When a carrier drone travels by truck, its folded arms lie in open hooks. This part keeps an arm from shaking out of its hook.

- Each hook has two facing plastic jaws, 54 mm apart and about 16 mm wide. One part sits on each jaw.
- The jaw's flat is 18 mm long, measured inward from its outer end.
- The arm is a 45 mm carbon tube. At rest its axis lies 18.7 mm inward from that end, about midway between the jaws.
- The tube slopes about 16 degrees across the jaws.
- One person pushes the arm in and pulls it out by hand, without tools and without marking the tube.
- Outdoor use, rain and sun.
- 2400 a year.

The tube has to pass and then stay behind something, so the part is a soft bump that yields. EPDM stands weather and does not scratch carbon. It is pressed in a two-plate mould and bonded to the jaw.

The bump is 4 mm high. Two of them leave 46 mm between the jaws. The tube's slope makes it stand almost 50 mm high across a 10 mm wide pad, so each bump is pressed in by about 2 mm as the arm goes past.

The rounded crest lies about 4 mm from the jaw's end, well outside the resting tube's axis, so the tube must squeeze past again to get out. The inner flank is long, 6.5 mm for 4 mm of height, and lies close to the slope of the tube's side there. The outer flank takes only 2.5 mm. The 12 x 10 mm sole gives the bond its area and fits the 18 mm flat.

The part in build123d (millimetres):

```python
"""Cradle pad. x = 0 is the end of the jaw's flat."""

import math
from build123d import *

def sin(a):
    return math.sin(math.radians(a))


def tan(a):
    return math.tan(math.radians(a))


X = Vector(1, 0, 0)
Y = Vector(0, 1, 0)
CRADLE_PAD_W = 10
CRADLE_PAD_H = 4
ACROSS_Y = Plane((0, 0, 0), x_dir=X, z_dir=-Y)  # sketches in x and z


def sketch(points, offset=0, plane=Plane.XY):
    """A closed outline through (x, y) or (x, y, corner radius)."""
    ends = []
    for before, here, after in zip(points[-1:] + points[:-1], points, points[1:] + points[:1]):
        p, radius = Vector(*here[:2]), here[2] if len(here) > 2 else 0
        a, b = (Vector(*before[:2]) - p).normalized(), (Vector(*after[:2]) - p).normalized()
        half = a.get_angle(b) / 2
        ends.append((p + a * (radius / tan(half)), p + (a + b).normalized() * (radius / sin(half) - radius), p + b * (radius / tan(half))) if radius else (p, None, p))
    edges = []
    for (start, middle, end), following in zip(ends, ends[1:] + ends[:1]):
        if middle is not None:
            edges.append(Edge.make_three_point_arc(start, middle, end))
        if (following[0] - end).length > 1e-6:
            edges.append(Edge.make_line(end, following[0]))
    face = Face(Wire(edges))
    return plane.offset(offset) * (face if face.normal_at().Z > 0 else -face)


with BuildPart() as pad:
    extrude(sketch([(-12, 0), (0, 0), (-2.5, CRADLE_PAD_H, 2), (-5.5, CRADLE_PAD_H, 2)], plane=ACROSS_Y), amount=CRADLE_PAD_W / 2, both=True)

result = pad.part
```
